Needed: the inboard length of a spraying drone's boom, 200 a year.

Positions are from the boom's pivot, along its axis:
- From 16 to 70 mm it sits in a nylon socket with 19.35 mm bore.
- From 436 to 460 mm a slit coupling with 19.05 mm bore grips it and carries the outboard length.
- At 179 mm a nozzle clamp, 14 mm wide, grips it on 19.05 mm. It may have to be turned to aim the spray.
- The worst load is a person leaning on the far end: 50 N at 943 mm. The boom mustn't stay bent.
- It is folded by hand several times a day, so weight counts.
- Crop chemicals run along it.

The tube is most stressed where it leaves the socket, at 70 mm. There the far end's load bends it with 50 N × 873 mm = 44 N m.

The clamps fix the outside at 19.05 mm. In 6061-T6 a 1.2 mm wall gives 154 MPa, about 1.5 times below yield. A 1.0 mm wall would see 179 MPa, which is still elastic, but a boom gets knocked as well as leaned on. The thicker wall costs only about 13 g over this length.

It is plain drawn tube, sawn to 444 mm and anodised. I drill no cross holes: socket glue and clamps hold everything, so nothing weakens the section and the nozzle can be turned freely before its screw is tightened.

CAD program (OpenSCAD, mm):

```openscad
// Inner boom.

$fn = 96;

TUBE_D = 19.05;
THICK_WALL = 1.2;
BOOM_START = 16;
BOOM_JOINT = 461;
COUPLER_WEB = 2;
eps = 0.01;

// A tube along z.
module tube(d, wall, start, end) {
    translate([0, 0, start])
        difference() {
            cylinder(d = d, h = end - start);
            translate([0, 0, -eps])
                cylinder(r = d / 2 - wall, h = end - start + 2 * eps);
        }
}

tube(TUBE_D, THICK_WALL, BOOM_START, BOOM_JOINT - COUPLER_WEB / 2);
```
